This is the visible face of the lower drawer in a bathroom cabinet, 10,000 a year. It closes flush into an opening 570 mm wide, between a rail and the upper drawer's front 197.75 mm above it; gaps should be 2 to 3 mm.

Heights are from the rail, widths from the centre. The drawer's 15 mm sides butt against the rear, their inner faces at ±264, with cams at heights 69.5 and 101.5 that pull on bolts in 8 × 11 mm press-in sockets. The drawer's bottom, 6 mm thick and 538.6 wide, has its underside at 40.5 and reaches 5.3 mm into the front. A pull 220 mm long and 1.5 thick wraps the top edge, with 3.5 mm screws from behind at ±90, 12 mm below its top. Users pull with up to 30 N. The upper front has slanting decorative grooves that reach its lower edge at ±65.5 and ±196.5; the pattern should continue. Splashes are daily.

With 2.5 mm all round, the panel is 565 × 192.75 mm. I use 15 mm moisture-resistant MDF, type MDF.H to EN 622-5, because of the splashes and because it can be routed on both faces and lacquered over the cuts; a faced board would show its core in the grooves.

Eight V-grooves, 3 mm wide and 1.5 deep, zigzag at a pitch of 65.5 mm. They reach the top edge at ±65.5 and ±196.5, so they meet the ones above and close into diamonds. They run out at the edges, which one cutter does in a straight pass.

The rear groove for the bottom is 6.6 mm high and 6 deep. It stops 9 mm short of each end so that it doesn't show from the side, and its ends keep the cutter's radius. The sockets go 11.5 mm deep, outside the V-grooves, with 3.5 mm of board left in front. A recess 221 × 1.5 mm lets the pull in flush, so the gap above stays even. Outer edges are rounded 1 mm for the lacquer.

The model, in CadQuery:

```python
"""Lower front. The origin is at the middle of its lower edge, 2.5 above the rail, on the rear face; the visible face is at z = -15."""

import cadquery as cq

LEFT, RIGHT = -1, 1
HANDS = (LEFT, RIGHT)
WIDTH = 600
HEIGHT = 460
BOARD = 15
INSIDE = WIDTH - 2 * BOARD
ARRIS = 1  # edges that get splashed are rounded, so that the lacquer covers them
FRONT_RAIL = 52
SOCKET_BORE = 8
SOCKET_DEPTH = 11.5
PILOT = 2.5
PILOT_DEPTH = 12
GAP = 2.5
FRONT_WIDTH, FRONT_HEIGHT = INSIDE - 2 * GAP, (HEIGHT - FRONT_RAIL - BOARD - 3 * GAP) / 2
VEE_COUNT, VEE_PITCH, VEE_WIDTH = 8, 65.5, 3
PULL_LENGTH = 220
PULL_WALL = 1.5
PULL_SEAT_PLAY = 0.5
PULL_SCREWS, PULL_SCREW_DROP = (-90, 90), 12
RUNNER_ROOM = 21
BOX_INSIDE = INSIDE - 2 * RUNNER_ROOM
BOX_LIFT = 25
BOX_CAMS = (42, 74)
BOTTOM, BOTTOM_LIFT, BOTTOM_PLAY = 6, 13, 0.7
GROOVE_WIDTH, GROOVE_DEPTH = 6.6, 6
GROOVE_LIFT = BOTTOM_LIFT + BOTTOM - GROOVE_WIDTH  # the walls hang on the bottom, so the groove's play lies under it
TONGUE = GROOVE_DEPTH - BOTTOM_PLAY
BOTTOM_WIDTH = BOX_INSIDE + 2 * TONGUE


def bores(points, diameter, depth):
    """Flat-bottomed holes in the rear face."""
    return cq.Workplane("XY").pushPoints(points).circle(diameter / 2).extrude(-depth)


def vee_lines(upper):
    """Start and end of each V-groove: a zigzag, upside down on the lower front, so that the two make diamonds."""
    lines = []
    for k in range(VEE_COUNT):
        x = (k - VEE_COUNT / 2) * VEE_PITCH
        y = FRONT_HEIGHT * ((k + upper) % 2)
        lines.append((cq.Vector(x + VEE_WIDTH / 2, y, -BOARD), cq.Vector(x + VEE_PITCH - VEE_WIDTH / 2, FRONT_HEIGHT - y, -BOARD)))
    return lines


upper = False

panel = (
    cq.Workplane("XY", origin=(0, 0, -BOARD))
    .box(FRONT_WIDTH, FRONT_HEIGHT, BOARD, centered=(True, False, False))
    .faces("|Z")
    .edges()
    .fillet(ARRIS)
)

for start, end in vee_lines(upper):
    vee = (
        cq.Workplane(cq.Plane(origin=(start + end) * 0.5, xDir=(0, 0, 1), normal=end - start))
        .polygon(4, VEE_WIDTH)
        .extrude(FRONT_HEIGHT, both=True)
    )
    panel = panel.cut(vee)

pull_seat = cq.Workplane("XY", origin=(0, FRONT_HEIGHT - PULL_WALL, -BOARD)).box(
    PULL_LENGTH + 2 * PULL_SEAT_PLAY, PULL_WALL, BOARD, centered=(True, False, False)
)
groove = (
    cq.Workplane("XY", origin=(0, BOX_LIFT + GROOVE_LIFT + GROOVE_WIDTH / 2, 0))
    .slot2D(BOTTOM_WIDTH + 2 * BOTTOM_PLAY + GROOVE_WIDTH, GROOVE_WIDTH)
    .extrude(-GROOVE_DEPTH)
)

result = (
    panel.cut(pull_seat)
    .cut(groove)
    .cut(bores([(end * (BOX_INSIDE + BOARD) / 2, BOX_LIFT + y) for end in HANDS for y in BOX_CAMS], SOCKET_BORE, SOCKET_DEPTH))
    .cut(bores([(x, FRONT_HEIGHT - PULL_SCREW_DROP) for x in PULL_SCREWS], PILOT, PILOT_DEPTH))
)
```
